This floor carries a survey aircraft's downward camera. Sizes are in mm: x aft from the wing's root leading edge, y from the centreline.

It hangs between two side walls, 3 thick, with inner faces at y ±45. Their slots, 20.2 long and 3.2 high, are centred at x 0 and x 80. Frames limit the room to x -122 to 107. The camera stands on four rubber dampers that button into 6 mm holes on a 56 x 68 rectangle (x by y) centred at x 35. Its 40 mm lens looks down through the middle, and a driver must reach its two screws at y ±25 from below.

The floor also holds an antenna stud of 6.35 at x 92, a 5 mm pitot tube at x -14, y -23, and a 7 mm button bush at x -14, y 23. The payload is 0.8 kg, or just under 28 N at 3.5 g. Sixty a year.

Everything here is a hole in a flat plate, and the load is small. The dampers sit at y ±34, only 11 mm from the walls, so 28 N hardly bends the floor. Laser-cut plywood, 3 mm thick, is light enough, fits the wall slots and needs no tooling.

The plate runs from x -24 to 104, enough to take in the pitot tube and button at one end and the antenna at the other. Two tabs a side, 20 mm wide, go through the full thickness of the walls and carry the load in bearing, with glue to keep them there.

One slot, 50 mm along x and 62 mm across, passes the lens and leaves room beside it for a driver to both camera screws. Nearly 12 mm of wood remains between the slot and each damper hole. The other holes have 0.2 mm of clearance.

The model, in CadQuery:

```python
"""Payload floor."""

import cadquery as cq

BOND = 0.1  # glue line between cut or printed faces
PLY = 3
LENS_PORT = (50, 62)
WALL_Y = 45
TAB = 20
FLOOR_X = (-24, 104)
FLOOR_TABS = (0, 80)
CAMERA_X = 35
DAMPERS = (56, 68)
DAMPER_HOLE = 6
PITOT_AT = (-14, -23)
BUTTON_AT = (-14, 23)
ANTENNA_X = 92
ANTENNA_STUD = (6.35, 0.706, 9)


def tabbed_plate(xs, tabs, wide):
    plate = (
        cq.Workplane("XY")
        .center(sum(xs) / 2, 0)
        .rect(xs[1] - xs[0], 2 * (WALL_Y - BOND))
        .extrude(PLY)
    )
    tongues = (
        cq.Workplane("XY")
        .pushPoints([(x, 0) for x in tabs])
        .rect(wide, 2 * (WALL_Y + PLY))
        .extrude(PLY)
    )
    return plate.union(tongues)


result = (
    tabbed_plate(FLOOR_X, FLOOR_TABS, TAB)
    # For the lens and, beside it, a driver to each of the camera's screws.
    .faces(">Z")
    .workplane(origin=(CAMERA_X, 0, 0))
    .slot2D(LENS_PORT[1], LENS_PORT[0], 90)
    .cutThruAll()
    .rarray(*DAMPERS, 2, 2)
    .hole(DAMPER_HOLE)
    .faces(">Z")
    .workplane(origin=(0, 0, 0))
    .pushPoints([(ANTENNA_X, 0)])
    .hole(ANTENNA_STUD[0] + 2 * BOND)
    .pushPoints([PITOT_AT])
    .hole(2 * 2.6)
    .pushPoints([BUTTON_AT])
    .hole(2 * 3.6)
)
```
